The auger of our dredging robot is a steel tube, 60 x 5 mm. On its driven end we need the piece that joins it to the hydraulic motor and carries it in its bearing. Zero is the tube's end face, outward positive.

A 6 mm thick drum ring of 68.4 mm bore is welded on at 0 to 6. A face-seal carrier, 60 mm bore and 5 mm long, is pressed on from 8 to 13. A spherical roller bearing, 45 mm bore and 23 mm wide, sits from 33 to 56, with an inner ring 55 mm across. The motor's shaft has a six-tooth ISO 14 spline, 6 x 26 x 32, and reaches in to 20. Torque peaks at 370 N m, at 100 rpm, and a jammed stone pushes 3.4 kN sideways at the flights. The spline and bearing run in oil. Sixty a year.

Everything here is round and on one axis, so I turn it from S355 bar, which welds to the tube without trouble.

A 49.7 mm plug, 50 mm long, centres it in the tube. The 68 mm collar, 8 mm long, covers the tube's end with 4 mm to spare for a fillet weld, and carries the drum ring. Then come a 60.05 mm land for the pressed carrier, a 55 mm shoulder at 33, and the bearing's seat, 13 µm over its bore.

The spline is cut straight into the stub, which saves a coupling. It runs from 18 to 53, and a wider bore of 36 mm behind it lets the broach pass right through and opens into the tube, which stores oil. Over the 31 mm in mesh the teeth see 25.5 kN on 558 mm², 46 MPa. The thinnest wall under torque, 45 mm outside and 32 inside, sees 28 MPa in torsion.

The model, in FreeCAD:

```python
"""Drive stub."""

import FreeCAD as App
import Part
from FreeCAD import Vector

SEAT = 0.013
PRESS = 0.05
SEAL_W = 20
CARRIER_BACK = 5
B22209 = (45, 85, 23, 55)
BEARING_IN = CARRIER_BACK + SEAL_W
CARRIER_LAND = 60
CORE_D = 60
CORE_WALL = 5
PLUG_L = 50
PLUG_PLAY = 0.3
STUB_COLLAR_D, STUB_COLLAR_L, STUB_NECK = 68, 8, 55
AUGER_BEARING_AT = STUB_COLLAR_L + BEARING_IN
STUB_END = AUGER_BEARING_AT + B22209[2] + 1
SPLINE, SPLINE_FROM, SPLINE_TO = (6, 26, 32, 6), 18, 53  # ISO 14: teeth, minor and major diameter, width


def half_section(*corners):
    """The section of a round piece through corners (diameter, z), to be revolved about z."""
    points = [Vector(d / 2, 0, z) for d, z in corners]
    return Part.Face(Part.makePolygon(points + points[:1]))


def spline_grooves(length):
    """The grooves of the spline, from the axis out to the major diameter."""
    teeth, minor, major, wide = SPLINE
    groove = Part.makeBox(major / 2, wide, length, Vector(0, -wide / 2, 0))
    return [groove.rotated(Vector(0, 0, 0), Vector(0, 0, 1), i * 360 / teeth) for i in range(teeth)]


def make_idle_stub():
    plug, land, d, seat = CORE_D - 2 * CORE_WALL - PLUG_PLAY, CARRIER_LAND + PRESS, B22209[0] + SEAT, STUB_COLLAR_L + CARRIER_BACK
    section = half_section((0, -PLUG_L), (plug - 2, -PLUG_L), (plug, 1 - PLUG_L), (plug, 0), (STUB_COLLAR_D, 0), (STUB_COLLAR_D, STUB_COLLAR_L), (land, STUB_COLLAR_L), (land, seat + 1), (STUB_NECK, seat + 8),
                           (STUB_NECK, AUGER_BEARING_AT), (d, AUGER_BEARING_AT), (d, STUB_END - 1.5), (d - 2, STUB_END), (0, STUB_END))
    return section.revolve(Vector(0, 0, 0), Vector(0, 0, 1), 360)


def drive_stub_blank():
    section = half_section((0, STUB_END), (SPLINE[2] + 2, STUB_END), (SPLINE[2] + 2, SPLINE_TO), (SPLINE[1], SPLINE_TO - 2), (SPLINE[1], SPLINE_FROM), (SPLINE[2] + 4, SPLINE_FROM),
                           (SPLINE[2] + 4, -PLUG_L), (0, -PLUG_L))
    bore = section.revolve(Vector(0, 0, 0), Vector(0, 0, 1), 360)
    return make_idle_stub().cut(bore)


stub = drive_stub_blank()
for groove in spline_grooves(STUB_END):
    stub = stub.cut(groove)

result = stub.removeSplitter()
Part.show(result)
```
